- Covers the axle nut of a mower's drive wheel against mud and grass; the owner must be able to take it off with a screwdriver.
- Datum: the wheel's flat outer face on its axis, z outward.
- Recess in the wheel: 27.5 mm radius at the face.
- Its floor: a web from z −25 to −28, with three slots at 22 mm radius, 120° apart, each 3.6 mm radially by 8.8 mm.
- Nut and shaft end: reach z −11 within 12 mm radius.
- Tyre: stands 2 mm beyond the face, and nothing may stick out past it.
- Sun, hosing, knocks from twigs. Two per mower, 60,000 a year.

Only 2 mm is free outside the face, so the cap is a 2 mm disc, 62 mm across, flush with the tyre. It is moulded in ASA, which stands the sun.

Three legs reach down past the nut and hook under the web at z −28.2, leaving 0.2 mm of play. Each hook overlaps the slot's edge by about 0.6 mm. The legs are 28 mm long and 2.3 mm thick at the root, so snapping in strains them by 1.5 × 2.3 × 0.6 / 28.2² = 0.3%, and they survive repeated removal.

The hooks are undercuts. A window through the disc above each one lets the mould reach it without a slide, and also takes the screwdriver blade. Windows and legs taper 3° for the shut-off. Three short ribs between the legs centre the cap in the recess.

The model, in CadQuery:

```python
"""Wheel cap. Snaps over the wheel nut; its underside is z = 0"""

import math
import cadquery as cq

DRAFT = 1.0
WHEEL_FACE = 41
WHEEL_FLOOR = 13
RECESS_R = 27
CAP_R, CAP_LEGS, CAP_LEG_R, CAP_LEG_W, CAP_TAPER = 31, 3, 22, 10.4, 3


def tan(degrees):
    return math.tan(math.radians(degrees))


def prism(w, l, z0, z1, draft=DRAFT):
    """A block that narrows by its draft from z0 to z1."""
    inset = abs(z1 - z0) * tan(draft)
    return (
        cq.Workplane("XY", origin=(0, 0, z0))
        .rect(w, l)
        .workplane(offset=z1 - z0)
        .rect(w - 2 * inset, l - 2 * inset)
        .loft(ruled=True)
    )


def around(piece, radius, start=0):
    """One piece for each leg, spaced evenly about the axis."""
    return (
        cq.Workplane("XY")
        .polarArray(radius, start, 360, CAP_LEGS)
        .eachpoint(lambda loc: piece.val().moved(loc))
    )


CAP_HOOK = WHEEL_FLOOR - WHEEL_FACE - 0.2


def cap_leg(section):
    """A radial section, as wide as the tapered legs"""
    return (
        cq.Workplane("XZ")
        .polyline(section)
        .close()
        .extrude(CAP_LEG_W, both=True)
        .intersect(prism(30, CAP_LEG_W, 3, CAP_HOOK - 5, CAP_TAPER))
    )


def cap_slot():
    """The window over a hook, which also takes a blade to prise the cap off"""
    return cap_leg([(1.5, CAP_HOOK), (2.5, CAP_HOOK), (2.5 + (3 - CAP_HOOK) * tan(CAP_TAPER), 3), (1.1, 3)])


hook = CAP_HOOK
leg = cap_leg([(-1.2, 1), (1.3, 1), (1.6, hook), (2.4, hook), (2.4, hook - 0.6), (0.9, hook - 4), (-0.2, hook - 4)])

cap = (
    cq.Workplane("XZ")
    .polyline([(0, 0), (CAP_R, 0), (CAP_R - 0.05, 2), (0, 2)])
    .close()
    .revolve(360, (0, 0), (0, 1))
    .faces(">Z")
    .edges()
    .fillet(0.8)
)
cap = cap.union(around(prism(5, 1.6, 1, -5), RECESS_R - 2.3, 60))  # ribs that centre it
cap = cap.union(around(leg, CAP_LEG_R)).cut(around(cap_slot(), CAP_LEG_R))

result = cap
```
